The cover closes a flat motor, holds its stator true to the rotor across a 0.5 mm air gap, and lets the leads out at the top. Distances run rearward from the motor plate's face, which has a 59.98 mm spigot 2 mm high and four M3 threads on a 71.3 mm circle, the first 60° from the top; angles run clockwise, seen from the front. The stator, 59.96 mm across, lies at 3 to 9 mm, is glued in with epoxy and reacts 0.31 N m. A 57.4 mm board lies at 12.5 to 13.5 mm; its edge notch at 120°, 2.4 mm wide and cut in to 27.3 mm radius, must set its angle. Resin round the leads, 8.6 mm wide and 18.5 to 22.5 mm above the axis, reaches back to 18 mm. Two rubber bushes with 8.4 mm necks fill 13.5 to 18.4 mm. The rotor ends at 15 mm, the room at 26.5 mm. Indoors; 2,000 a year.

Lugs, a rib and a lead channel would take long to mill from bar, so at 2,000 a year the cover is die-cast in A380. A slide forms the lead window. The outside has 1.2° of draft and the inside 2.5°. Without any, the window's four sides and the pad's sides would drag in the die, so both have 1.2° too. The window opens outward from 8.4 by 4.9 mm at the channel's end; that widens it by less than 0.1 mm a side, and the bushes still fill its inner end.

One machining set-up cuts the rim, the lug holes and a 60 mm bore, 9 mm deep. The same bore fits the plate's spigot and takes the stator, so nothing adds up between them. The casting inside is narrower, which leaves a ledge about 0.7 mm wide for the stator to stop on. Epoxy in the bore takes the torque: 0.31 N m is 10 N at 30 mm radius, or about 0.01 MPa on the stator's 1,130 mm² of rim. It must be cured hot, so that the cover shrinks onto the stator: over 80 °C the aluminium bore grows about 0.05 mm more than the steel, which could tear epoxy cured cold.

The rear floor is 2 mm thick. Only the leads need more depth, so a 10.2 mm channel is sunk into it, and a pad 1 mm high outside keeps 1.4 mm of metal there, and 1.3 mm at the window's outer edge. The rest stays at 18.8 mm.

A rib 1.8 mm wide enters the board's notch. Lugs 11.5 mm long blend into the wall with 3 mm radii. Paint covers the outside.

CAD program (FreeCAD, mm):

```python
"""Motor cover.

z = 0 is the rim, on the motor plate's face; z runs rearward and y is up.
A name in _AT is a distance behind the actuator's output face, which lies 28.5 mm ahead of the rim.
"""

import math
import FreeCAD as App
import Part
from FreeCAD import Vector

LEAD_IN = 0.3  # chamfer at the mouth of the bore
CAST_EDGE = 0.3
SEAM_AT = 20.5
PLATE_T = 8
COVER_AT = SEAM_AT + PLATE_T
COVER_L, COVER_D, COVER_FLOOR, COVER_DRAFT = 18.8, 65.2, 2, 1.2
LUGS = 4
LUG_CIRCLE = 71.3
LUG_CLOCK = 60
LUG_R = 3.85
LUG_L = 11.5
LUG_BLEND = 3
PAD_W, PAD_H, PAD_FOOT = 12.4, 1, 10  # raised way for the leads on the rear face
CAST_BORE, CORE_DRAFT, CAST_FILLET = 59.3, 2.5, 0.8
CHANNEL_W, CHANNEL_FOOT, CHANNEL_END = 10.2, 12, 28.6
KEY_W, KEY_R, KEY_CLOCK, KEY_AT = 2, 27.6, 120, 40.7  # rib that clocks board and stator
OUTLET_AT = 42
SENSOR_BUSH_T, PHASE_BUSH_T = 1.7, 3.2
WINDOW_W = 8.4
STATOR_OD = 60
STATOR_AT = 31.5
SHEETS = 12
SHEET_T = 0.5
STACK = SHEETS * SHEET_T
M3_CLEAR = 3.4

ORIGIN, Z_AXIS = Vector(0, 0, 0), Vector(0, 0, 1)


def clock(radius, angle):
    return -radius * math.sin(math.radians(angle)), radius * math.cos(math.radians(angle))


def circle_of(diameter, count, first):
    return [clock(diameter / 2, first + k * 360 / count) for k in range(count)]


LUG_POINTS = circle_of(LUG_CIRCLE, LUGS, LUG_CLOCK)


def drafted_bar(width, length, height, draft):
    """A bar along y, centred on the z axis, with draft on its two long sides."""
    foot = width / 2
    top = foot - height * math.tan(math.radians(draft))
    y = -length / 2
    section = Part.makePolygon([
        Vector(-foot, y, 0), Vector(foot, y, 0),
        Vector(top, y, height), Vector(-top, y, height), Vector(-foot, y, 0),
    ])
    return Part.Face(section).extrude(Vector(0, length, 0))


def drafted_block(width, length, corner, height, draft):
    """A block with rounded corners, centred on the z axis, with draft all round."""
    along = drafted_bar(width, length - 2 * corner, height, draft)
    across = drafted_bar(length, width - 2 * corner, height, draft).rotated(ORIGIN, Z_AXIS, 90)
    corner_top = corner - height * math.tan(math.radians(draft))
    corners = []
    for k, (x, y) in enumerate([(1, 1), (-1, 1), (-1, -1), (1, -1)]):
        quarter = Part.makeCone(corner, corner_top, height, ORIGIN, Z_AXIS, 90)
        quarter = quarter.rotated(ORIGIN, Z_AXIS, 90 * k)
        corners.append(quarter.translated(Vector(x * (width / 2 - corner), y * (length / 2 - corner), 0)))
    return along.multiFuse([across] + corners).removeSplitter()


def cover_diameter(z):
    return COVER_D - 2 * z * math.tan(math.radians(COVER_DRAFT))


def core_diameter(z):
    return CAST_BORE - 2 * z * math.tan(math.radians(CORE_DRAFT))


def cover_skin():
    """The cover's outside."""
    # the room round the pad, whose sides have the outside's draft
    pad = drafted_block(PAD_W, COVER_D - 2 * PAD_FOOT, 2, PAD_H, COVER_DRAFT)
    pad = pad.translated(Vector(0, COVER_D / 2, COVER_L))
    beside = Part.makeBox(2 * COVER_D, 2 * COVER_D, PAD_H, Vector(-COVER_D, -COVER_D, COVER_L)).cut(pad)

    height = COVER_L + PAD_H
    skin = Part.makeCone(cover_diameter(0) / 2, cover_diameter(height) / 2, height)
    skin = skin.cut(beside).removeSplitter()
    rear = [
        e for e in skin.Edges
        if isinstance(e.Curve, Part.Circle)
        and abs(e.CenterOfMass.z - COVER_L) < 0.01
        and e.Curve.Radius > COVER_D / 4
    ]
    skin = skin.makeFillet(CAST_EDGE, rear)

    lug = drafted_bar(2 * LUG_R, 2 * LUG_R, LUG_L, COVER_DRAFT)
    lug = lug.translated(Vector(0, LUG_CIRCLE / 2 - LUG_R, 0))
    lug_top = LUG_R - LUG_L * math.tan(math.radians(COVER_DRAFT))
    lug_end = Part.makeCone(LUG_R, lug_top, LUG_L, Vector(0, LUG_CIRCLE / 2, 0), Z_AXIS, 180)
    lug = lug.fuse(lug_end).removeSplitter()
    lugs = [lug.rotated(ORIGIN, Z_AXIS, LUG_CLOCK + k * 360 / LUGS) for k in range(LUGS)]
    skin = skin.multiFuse(lugs).removeSplitter()

    roots = []
    for e in skin.Edges:
        rise = abs(e.Vertexes[0].Z - e.Vertexes[-1].Z)
        middle = e.valueAt((e.FirstParameter + e.LastParameter) / 2)
        off_skin = math.hypot(middle.x, middle.y) - cover_diameter(middle.z) / 2
        if abs(rise - LUG_L) < 0.01 and abs(off_skin) < 0.01:
            roots.append(e)
    return skin.makeFillet(LUG_BLEND, roots)


def cover_core():
    """The room inside the cover, as it is cast."""
    floor = COVER_L - COVER_FLOOR
    core = Part.makeCone(core_diameter(0) / 2, core_diameter(floor) / 2, floor)
    core = core.makeFillet(CAST_FILLET, [e for e in core.Edges if abs(e.CenterOfMass.z - floor) < 0.01])

    # channel for the phase leads
    channel = drafted_block(CHANNEL_W, CHANNEL_END - CHANNEL_FOOT, 0.3, SENSOR_BUSH_T + PHASE_BUSH_T, CORE_DRAFT)
    channel = channel.translated(Vector(0, (CHANNEL_FOOT + CHANNEL_END) / 2, OUTLET_AT - COVER_AT))
    core = core.fuse(channel).removeSplitter()

    key = drafted_block(2 * KEY_W, KEY_W - 0.2, 0.6, COVER_L, -CORE_DRAFT)
    key = key.translated(Vector(KEY_R + KEY_W, 0, KEY_AT - COVER_AT))
    key = key.rotated(ORIGIN, Z_AXIS, 90 + KEY_CLOCK)
    return core.cut(key).removeSplitter()


def cover_window():
    """It opens outward, with draft for its slide, from the bushes' size at the channel's end."""
    start, height = CHANNEL_FOOT + 5, SENSOR_BUSH_T + PHASE_BUSH_T
    narrowing = 2 * (CHANNEL_END - start) * math.tan(math.radians(COVER_DRAFT))
    widening = COVER_D * math.tan(math.radians(COVER_DRAFT))
    x = (WINDOW_W - narrowing) / 2
    z = (height - narrowing) / 2
    middle = OUTLET_AT - COVER_AT + height / 2
    return Part.makeWedge(
        -x, start, middle - z, middle - z - widening, -x - widening,
        x, start + COVER_D, middle + z, middle + z + widening, x + widening,
    )


skin, core, window = cover_skin(), cover_core(), cover_window()
cover = skin.cut(core).cut(window)

seat = STATOR_AT + STACK - COVER_AT
outline = [(0, 0), (STATOR_OD + 2 * LEAD_IN, 0), (STATOR_OD, LEAD_IN), (STATOR_OD, seat), (0, seat), (0, 0)]
half = Part.Face(Part.makePolygon([Vector(d / 2, 0, z) for d, z in outline]))
cover = cover.cut(half.revolve(ORIGIN, Z_AXIS, 360))

for x, y in LUG_POINTS:
    cover = cover.cut(Part.makeCylinder(M3_CLEAR / 2, COVER_L, Vector(x, y, 0)))

result = cover.removeSplitter()
Part.show(result)
```
